- Carries a robot's arm from the shoulder's swing motor to its spread motor.
- Datum: centre of the swing motor's horn face; z points away from the body, x across.
- Horn: 18 mm round, key 2 mm wide and 1.1 mm high from x = -8.2 to 7, four pilots on a 13 mm circle at 45°. The screw in its middle has a 5.7 mm head, which stands 0.65 mm above the datum.
- Round the horn stands a fixed bearing ring, 25 mm outside and 18.6 mm inside, 0.4 mm below the datum. When the arm tilts in a fall, the yoke must bear on it.
- Spread motor: axis along x at z = 18.5. Horn and idler faces at x = ±21 have like keys, along z, and like pilots. The built arm is slid in toward the body.
- Its case has a 10.5 mm radius about that axis.
- Load: about 0.25 N m at the datum with the arm held straight out; 1.37 N m for moments if a motor is blocked.
- Dry rooms; 2,000 a year.

A U of 1.2 mm 5052-H32, cut by laser and bent twice, joins the two axes. Its arms are 42 mm apart inside, to fit horn and idler, and 20 mm wide.

A 20 mm web would miss the outer part of the bearing ring, so it widens to a 25.2 mm disc in the middle. That gives a tilting arm the full ring to press on.

The web's keyway is closed, because the yoke drops straight onto that horn. In the arms it is open at the free end, with a lead-in, so that the arm can slide in; the round end is the stop. Keys carry the torque and the screws clamp.

Roll torque twists the web as a strip. Holding the arm out gives 3 x 250 / (20 x 1.2²) = 26 MPa. The same sum gives 143 MPa for a blocked motor, which is above shear yield. The strip is short and held at both ends, so it should do better, but this case has to be tested.

CAD program (CadQuery, mm):

```python
"""Shoulder yoke. On the pitch horn at the origin; its arms reach along z to the roll axis."""

import math
import cadquery as cq

SHEET = 1.2
BEND_R = 1.2
CLEAR = 2.4
YOKE = 21  # servo's middle to the yoke's inside
HORN_PCD = 13
HORN_HOLES = [(HORN_PCD / 2 * math.cos(math.radians(a)), HORN_PCD / 2 * math.sin(math.radians(a))) for a in (45, 135, 225, 315)]
EAR_R, EAR_HOLE = 10, 6.4
KEY = (-8.2, 7)
KEY_W = 2
KEY_PLAY = 0.05
SHOULDER_FACE = 22
SUPPORT_D = 25.2
SHOULDER_Y = 32  # middle of the pitch servo
ARM_Y = 72.5


def keyway(plane, depth, ends, mouth=None):
    """The slot for a key along x. Where the yoke slides on sideways, it opens with a lead-in at the edge x = mouth, and its round end is the stop."""
    half = KEY_W / 2 + KEY_PLAY
    start, end = ends if mouth is None else (mouth - 1, ends[1])
    slot = (
        cq.Workplane(plane)
        .pushPoints([((start + end) / 2, 0)])
        .slot2D(end - start + 2 * KEY_PLAY, 2 * half)
        .extrude(depth)
    )
    if mouth is not None:
        lead_in = (
            cq.Workplane(plane)
            .polyline([(mouth + 1.2, -half), (mouth + 1.2, half), (mouth - 1.2, half + 1.4), (mouth - 1.2, -half - 1.4)])
            .close()
            .extrude(depth)
        )
        slot = slot.union(lead_in)
    return slot


def horn_pattern(plane, depth, mouth=None):
    """Cutter for the horn's holes and keyway."""
    return (
        cq.Workplane(plane)
        .circle(EAR_HOLE / 2)
        .extrude(depth)
        .union(keyway(plane, depth, KEY, mouth))
        .union(cq.Workplane(plane).pushPoints(HORN_HOLES).circle(CLEAR / 2).extrude(depth))
    )


reach = ARM_Y - SHOULDER_Y - SHOULDER_FACE
width = 2 * (YOKE + SHEET)

# the space between the arms
inside = (
    cq.Workplane("XY", origin=(0, 0, SHEET))
    .box(2 * YOKE, 4 * EAR_R, reach + 2 * EAR_R, centered=(True, True, False))
    .edges("|Y and <Z")
    .fillet(BEND_R)
)

# the folded sheet, its arms round at the roll axis
yoke = (
    cq.Workplane("YZ", origin=(-width / 2, 0, 0))
    .moveTo(-EAR_R, 0)
    .lineTo(EAR_R, 0)
    .lineTo(EAR_R, reach)
    .threePointArc((0, reach + EAR_R), (-EAR_R, reach))
    .close()
    .extrude(width)
    .edges("|Y and <Z")
    .fillet(BEND_R + SHEET)
    .cut(inside)
)

# bears on the bearing ring when the arm tilts
yoke = yoke.union(cq.Workplane("XY").circle(SUPPORT_D / 2).extrude(SHEET))

# x runs down the arms, so the keyways open at their tips
arms = cq.Plane(origin=(-width / 2, 0, reach), xDir=(0, 0, -1), normal=(1, 0, 0))
yoke = yoke.cut(horn_pattern(cq.Plane.XY(), SHEET)).cut(horn_pattern(arms, width, mouth=-EAR_R))

result = yoke
```
